Four of these are needed a year: the top cover of a compressor cylinder, which separates fresh air from compressed air at 10 bar and about 235 °C. Heights count from its gasket face, positions from the cylinder's axis.

- It sits on a gasket and a valve plate, both 52 mm square. Four M4 screws pass through at (±20, ±20).
- Valve parts stand up to 4 mm above the plate: exhaust parts around x = -8 from y = -11.5 to 12.2, intake parts and their port around x = 5.5 from y = -11 to 10.
- All connections are G1/8 with 7 mm of thread: a filter on the intake side; on the exhaust side a hose or valve, and a pipe from above at x = -8.5, y = 0 that joins a second cylinder.
- A flat metal bar lies on top and carries a temperature switch, so heat must reach it.

Aluminium carries the heat up to the switch and mills quickly, and four a year would never repay a casting pattern. The head is a 52 mm square block, 18 mm high.

Two pockets, 13 x 26 mm and 10 mm deep, clear the valve parts and keep the two airs apart. The wall between them is 4 mm thick. Ten bar on one side bends it, as a 10 mm cantilever, to 1 x 10² / 2 x 6 / 4² = 19 MPa.

Above the pockets 8 mm of metal remain, enough for the pipe's 7 mm thread and for a flat top that passes heat to the bar. The side connections enter opposite faces, intake at y = +26 and exhaust at y = -26, so filter and hose don't crowd each other. There the wall is 13 mm thick and takes 9 mm of thread. They sit 8 mm up, which leaves 3 mm of metal down to the gasket face.

CAD program (CadQuery, mm):

```python
"""Cylinder head. Intake on +x, exhaust on -x."""

import cadquery as cq

G18 = (9.728, 0.907)
HEAD_SCREWS = [(s * 20, t * 20) for s in (-1, 1) for t in (-1, 1)]
BARREL_W = 52
CYLINDER_HEAD_H = 18
HEAD_ROOM, HEAD_ROOM_X, SIDE_PORT_Z = (13, 26, 10), 8.5, 8
SIDES = (-1, 1)  # exhaust, intake


def tap_drill(d, pitch):
    return round(d - pitch, 1)


def side_port(s, d, pitch, depth, drilled):
    """A thread at its major diameter, with the tap drill's hole under it."""
    face = cq.Workplane("XZ", origin=(s * HEAD_ROOM_X, s * BARREL_W / 2, SIDE_PORT_Z))
    thread = face.circle(d / 2).extrude(s * depth)
    drill = face.circle(tap_drill(d, pitch) / 2).extrude(s * drilled)
    return thread.union(drill)


# The square that barrel, plate, gasket and head share.
head = (
    cq.Workplane("XY")
    .box(BARREL_W, BARREL_W, CYLINDER_HEAD_H, centered=(True, True, False))
    .edges("|Z")
    .fillet(4)
    .cut(
        cq.Workplane("XY")
        .pushPoints(HEAD_SCREWS)
        .circle(4.5 / 2)
        .extrude(CYLINDER_HEAD_H)
    )
)

head_rooms = (
    cq.Workplane("XY")
    .pushPoints([(s * HEAD_ROOM_X, 0) for s in SIDES])
    .rect(*HEAD_ROOM[:2])
    .extrude(HEAD_ROOM[2])
    .edges("|Z")
    .fillet(3.5)
)
head = head.cut(head_rooms)

top_port = (
    cq.Workplane("XY", origin=(-HEAD_ROOM_X, 0, HEAD_ROOM[2]))
    .circle(G18[0] / 2)
    .extrude(CYLINDER_HEAD_H - HEAD_ROOM[2])
)
head = head.cut(top_port)

for s in SIDES:
    head = head.cut(side_port(s, *G18, 9, 16))

result = head
```
